Any trip signal in our 800 A and 1200 A breakers must turn one insulating bar, which draws a latch off the mechanism. One design serves both. From its axis at the middle pole: x toward the load end, y across, z toward the operator.

- Bearings: 9.3 mm bores at y ±34.9; side walls at y ±99.85.
- Mechanism frame: two steel cheeks at y ±20.5 to 23.2, each with a 9.2 mm slot, open toward the load end, which holds the shaft closer than the bores and so takes the latch's load.
- Steel latch: 3.04 mm thick at y 0, hook face at z 16.5, loaded with up to 400 N and overlapping the part it holds by 1.5 mm.
- Trip plunger, 35 N: x 40.5, y 0. Test buttons: x 28.5, y -32 and x 40.5, y -58. All rest at z 5.25.
- Return spring: 5.4 N upward at x 15, y -97, z -5.25.
- Reset: the handle yoke presses down at z 0, x -9.6 to -5.1, y ±23.5 to 26.5, to turn the bar back.

A partition at x 20.3 to 23.7 keeps arc gas from the trip electronics, so pass it through small openings. Travel is 8°. We build 8,000 a year.

The bar links live steel to parts that an operator touches, so it is glass-filled polyester (BMC). It is transfer moulded over the latch, which leaves no play between them.

With greased faces (friction 0.1) the latch resists with 400 × 0.1 × 16.5 = 660 N mm. The shaft bears the same 400 N in the frame's slots, which adds 400 × 0.1 × 4.5 = 180 if they are greased too, and the return spring adds 5.4 × 15 = 81. The plunger needs 921 / 40.5 = 23 N and has 35 N. Dry slots, at a friction of 0.3, would raise that to 32 N, so they must be greased. At 8° the hook has moved 2.3 mm, enough to clear its 1.5 mm overlap.

The shaft is 9 mm thick and 198.7 mm long, with 0.5 mm of end play each side. Only two arms, 5.4 mm wide, cross the partition. A cross arm joins them under the plunger, and side pads reach both button positions, so one mould serves both breakers.

Two short tails on the line side lie under the yoke. Pressing them down lifts the arms and returns the plunger. A separate lever at one end takes the spring.

The model, in build123d:

```python
"""Large trip bar. Moulded over the latch. Turned by the trip plunger or by a test button, it draws the latch off the cradle.
In an electronic breaker its bail reaches through the partition to the plunger, and its two tails lie under the yoke's noses."""

from math import dist, radians, sin, tan
from types import SimpleNamespace as Sizes
from build123d import *

INCH = 25.4
MODULE = 1.375 * INCH
DRAFT = 0.5
TRIP_END_PLAY = 1  # covers the scatter of two long mouldings, and the trip bar's gate
SIDES = (-1, 1)
DECK_T = 9.53
LINER_T = 0.25
TRIP_BAR = (25, 18)
CRADLE_TIP = (25, 29)
TRIP_JOURNAL = 3
BRIDGE = 35
LATCH_BITE = 1
LATCH_BACK = 29.5
LEVER_T = 3.5
BAIL_W = 3.6
BAIL_PAD = 4.4
RECOCK_TAIL = 4.9
SPRING_TILT = 9.5
RECOCKED = 16
THROW = 16.5
CAM_W = 2.6
PLAY = 0.1
FACE_D = 267  # the breakers' faces stand just proud of their covers
LUG_TIER = 31.75


class Frame(Sizes):
    """One size of three-pole breaker: X from line to load end with 0 at the handle, Z from its back."""

    def __init__(self, **sizes):
        super().__init__(**sizes)
        self.poles = (self.pitch, 0, -self.pitch)
        self.walls = [s * self.pitch / 2 for s in SIDES]
        self.parting = self.axis + TRIP_BAR[1] * self.k
        self.strap_top, self.load_top = self.floor + self.strap_t, self.floor + self.load_t
        self.lever_top = self.parting + (LEVER_T * self.k if self.sensor else 0)
        self.reset = RECOCKED if self.sensor else THROW
        self.inside = self.pitch + self.chamber
        self.cams = [s * (self.cheek + self.sheet + 0.2 + CAM_W * self.k / 2) for s in SIDES]
        self.trip_seat = ((TRIP_BAR[0] + self.trip_arm) * self.k, 1.9 * self.k - self.inside)
        self.back = FACE_D - self.depth
        self.deck = self.back - LINER_T - DECK_T
        self.spring_reach = BRIDGE - (self.main_spring[0] / 2 * sin(radians(SPRING_TILT)) + PLAY) / self.k

    def point(self, p, y=0):
        return p[0] * self.k, y, self.axis + p[1] * self.k

    def scaled(self, origin, *points):
        return [((x - origin[0]) * self.k, (z - origin[1]) * self.k) for x, z in points]


SMALL = Frame(
    name="Small", amps=150, k=1, pitch=MODULE, width=104, depth=89, ends=(-83, 69), cavity=(-57, 41), chamber=14.5, pocket=11,
    wall=3, floor=8, axis=30, shield=40, handle_w=25, bosses=[(-63.5, MODULE / 2), (-15, 23.5), (36.5, 23.5)], boss=7.5, case_screw=(2.9, 16), screw_seat=8,
    mount=58, mount_screw=(4, 70), sheet=1.52, yoke_t=1.52, link=1.9, pin=3, cheek=9.7, housing=6.5, frame_screw=(3, 6),
    pins=dict(frame=22, yoke=26, knee=18, link=5, arm=12), trunnion=6, anchor=-8, peg=4, wipe=3.5,
    main_spring=(6.4, 1.25), spring_y=6.15, contact_spring=(6, 1.1, 11), trip_spring=(3, 0.3, 9), trip_arm=10,
    terminal=-72, bolt=6, bolt_length=16, block=(15.9, 18), strap_t=3.04, load_t=3.04, line_w=16, load_w=12.7, shunt=(12, 5, 1), loop=(15.7, 12), weld=24.9,
    contact=-40, tip=(8, 4.5, 2), arm_t=4.76, fingers=(0,), lug_x=54, lug=(18, 18, 28), bore=13, wire_screw=12, lug_bolt=None,
    chute=12.5, chute_end=-35.5, chute_top=49, plate_t=1.21, plate_z=14, plate_pitch=3, notch=-47.5,
    sensor=None, partition=(), levers=[], button_d=4)
LARGE = Frame(
    name="Large", amps=800, k=1.5, pitch=2 * MODULE, width=209, depth=140, ends=(-205, 201), cavity=(-124, 123), chamber=30, pocket=28.5,
    wall=5, floor=13, axis=51, shield=46, handle_w=52, bosses=[(-76, 35), (47, 45), (140, 35)], boss=12.5, case_screw=(4.8, 25), screw_seat=12,
    mount=186, mount_screw=(6, 100), sheet=2.66, yoke_t=3.04, link=3.04, pin=6, cheek=20.5, housing=17.5, frame_screw=(5, 10),
    pins=dict(frame=45, yoke=55, knee=40, link=8, arm=35), trunnion=10, anchor=-10, peg=10.5, wipe=2.1,
    main_spring=(15.3, 2.8), spring_y=12.4, contact_spring=(16, 3, 21), trip_spring=(5, 0.5, 14), trip_arm=10,
    terminal=-178, bolt=12, bolt_length=35, block=(38.1, 44.45), strap_t=12.7, load_t=12.7, line_w=44.45, load_w=44.45, shunt=(34, 10, 2), loop=(46, 51), weld=57,
    contact=-66, tip=(20, 24, 3), arm_t=25, fingers=(0,), lug_x=148, lug=(2 * LUG_TIER, 54, 88), bore=22, wire_screw=20, lug_bolt=(10, 35),
    chute=26.5, chute_end=-58, chute_top=106, plate_t=2.66, plate_z=30.5, plate_pitch=5.5, notch=-84,
    sensor=Sizes(x=92, bar=44.45, stack=26, limb=7.5, window=32, coil=16, leads=(140, 110, 105)), partition=(57.8, 61.2),
    levers=[(78, 0), (66, -32), (78, -58)], bail=26.6, kick=35, button_d=7, board_rests=[(83, 14.5), (114, -18)])
SMALL_FACE = Sizes(
    name="Small", frame=SMALL, field=(-59, 43.5, 86), window=(-17, 17, 10), surround=(-19, 23, 28, -0.5), grip=(7, 9, 12),
    screws=SMALL.bosses, screw_well=6, holes=[(-16, 35, 3), (-56, 40, 2.5)], lids=[(-8, 29, 15.5, 41)], panel=None, socket=None,
    button=(37.5, 39), dials=[], port=None, door=(40.5, 0, 2, 8), board=None, locks=[(51, 0)], gap=0.7)
DOWN = (Align.CENTER, Align.CENTER, Align.MAX)
CUT = Mode.SUBTRACT


def outline(points, radius=0, sharp=()):
    """A polygon whose corners are rounded, but for those in sharp."""
    area = sum(a[0] * b[1] - b[0] * a[1] for a, b in zip(points, [*points[1:], points[0]]))
    with BuildSketch() as sketch:
        Polygon(*(points if area > 0 else points[::-1]), align=None)
        if radius:
            fillet(corners(sketch, sharp), radius)
    return sketch.sketch


def corners(sketch, but=()):
    """The vertices at which a sketch's edges meet at an angle."""
    ends = [(edge @ end, edge % end) for edge in sketch.edges() for end in (0, 1)]
    found = []
    for vertex in sketch.vertices():
        a, b = (way for point, way in ends if (point - Vector(vertex)).length < 0.001)
        if a.cross(b).length > 0.01 and all(dist((vertex.X, vertex.Y), point) > 0.001 for point in but):
            found.append(vertex)
    return found


def drafted(x0, x1, width, z0, z1, ys=(0,), radius=0, mode=Mode.ADD, draft=DRAFT):
    """Moulded blocks or pockets about each of ys, which narrow from z0 to z1."""
    planes = [Plane(((x0 + x1) / 2, y, z0), x_dir=(1, 0, 0), z_dir=(0, 0, z1 - z0)) for y in ys]
    shape = outline([(s * (x1 - x0) / 2, t * width / 2) for s, t in ((-1, -1), (1, -1), (1, 1), (-1, 1))], radius)
    extrude([plane * shape.face() for plane in planes], abs(z1 - z0), taper=draft, mode=mode)


def lozenges(bands, height):
    """The section across X of moulded webs, each a y, a width and a draft, which narrow both ways from the parting."""
    with BuildSketch(Plane.YZ) as sketch:
        for y, width, draft in bands:
            narrow = width / 2 - height * tan(radians(draft))
            side = [(narrow, -height), (width / 2, 0), (narrow, height)]
            Polygon(*((y + s * half, s * z) for s in SIDES for half, z in side), align=None)
    return sketch.sketch


THRUST_COLLAR, THRUST_PLAY = (9, 2), 0.15  # the two collars of the small breaker's trip bar, and the room between each and its pole wall; this bar has none
ARMATURE_X, ARMATURE_W, ARMATURE_T, ARMATURE_TOP, ARMATURE_PEG, HANGER = 36, 9, 2.66, 18, 3, (7.5, 3.8)
PADDLE = (22, 24.4, 11)
CALIBRATION_AT = (-3, 40.5)
BUTTON_PAD = 7


def bail_pads(f):
    """The cross arms of a trip bar's bail, under the plunger and the test buttons: the x of each, its length and its middle."""
    edge = f.bail + BAIL_W * f.k / 2
    spans = [(x, min(y - 3, -edge), max(y + 3, -f.bail) if y else edge) for x, y in f.levers]
    return [(x, y1 - y0, (y0 + y1) / 2) for x, y0, y1 in spans]


def make_latch(f, stock=0):
    """Its ground face hooks over the cradle's tip, and its ramp lets the tip back in. The flared foot keys it into the trip bar."""
    (x, z), nose, foot = CRADLE_TIP, CRADLE_TIP[0] - LATCH_BITE, TRIP_BAR[1] - 2
    face = f.scaled(TRIP_BAR, (nose, z - stock / f.k), (x + 0.5, z - stock / f.k))
    shank = [(x + 0.5, foot + 4), (x - 1, foot + 2), (x - 1, foot), (LATCH_BACK + 1, foot), (LATCH_BACK + 1, foot + 2), (LATCH_BACK, foot + 4)]
    with BuildPart() as latch:
        hook = f.scaled(TRIP_BAR, *shank, (LATCH_BACK, z + 4), (x + 1.5, z + 4), (nose, z + 0.8))
        extrude(Plane.XZ * outline(face + hook, f.link / 2, face), f.link / 2, both=True)
    return latch.part


f = LARGE

k, axis, length = f.k, TRIP_BAR[0] * f.k, 2 * f.inside - TRIP_END_PLAY
with BuildPart() as bar:
    Cylinder(TRIP_JOURNAL * k, length + 1, rotation=(90, 0, 0))
    extrude(lozenges([(0, length, DRAFT)], 5 * k), 5 * k, both=True, mode=Mode.INTERSECT)
    for z in (4.5 * k, -LEVER_T * k):
        drafted(-3.8 * k, 6.5 * k, 12 * k, 0, z)
    drafted(0, (f.trip_arm + 3) * k, 4 * k, 0, -LEVER_T * k, [f.trip_seat[1] + 0.6 * k])
    if f.sensor:
        near, far = f.cheek + f.sheet + 0.6, f.chamber - 0.6
        drafted(-RECOCK_TAIL * k, 0, far - near, 0, -LEVER_T * k, [s * (near + far) / 2 for s in SIDES])
        drafted(0, f.levers[0][0] - axis, BAIL_W * k, 0, LEVER_T * k, [s * f.bail for s in SIDES])
        for x, across, y in bail_pads(f):
            drafted(x - axis - BAIL_PAD * k / 2, x - axis + BAIL_PAD * k / 2, across, 0, LEVER_T * k, [y])
    else:  # each pole has a paddle for its bimetal and a hanger for its armature; two collars keep the armatures amid their yokes
        hanger, foot, (collar, thick) = ARMATURE_X - axis, ARMATURE_TOP - f.parting, THRUST_COLLAR
        with BuildPart():
            Cylinder(collar / 2, 2 * f.pitch, rotation=(90, 0, 0))
            extrude(lozenges([(s * (f.pitch - f.chamber + THRUST_PLAY + thick / 2), thick, DRAFT) for s in SIDES], collar), collar, both=True, mode=Mode.INTERSECT)
        drafted(0, hanger + ARMATURE_W / 2 - 0.3, PADDLE[2] - 0.2, 0, -LEVER_T * k, f.poles)
        drafted(0, hanger + ARMATURE_W / 2 - 0.3, BUTTON_PAD, 0, -LEVER_T * k, SMALL_FACE.button[1:])
        drafted(PADDLE[0] - axis - 0.1, PADDLE[1] - axis, PADDLE[2], 0, CALIBRATION_AT[1] - f.parting - 2.5, f.poles)
        drafted(hanger - HANGER[0] / 2, hanger + HANGER[0] / 2, HANGER[1], 0, foot, f.poles)
        with Locations(*((hanger, y, foot) for y in f.poles)):
            Cylinder(ARMATURE_PEG / 2, ARMATURE_T, align=DOWN)
    add(make_latch(f), mode=CUT)

result = bar.part
```
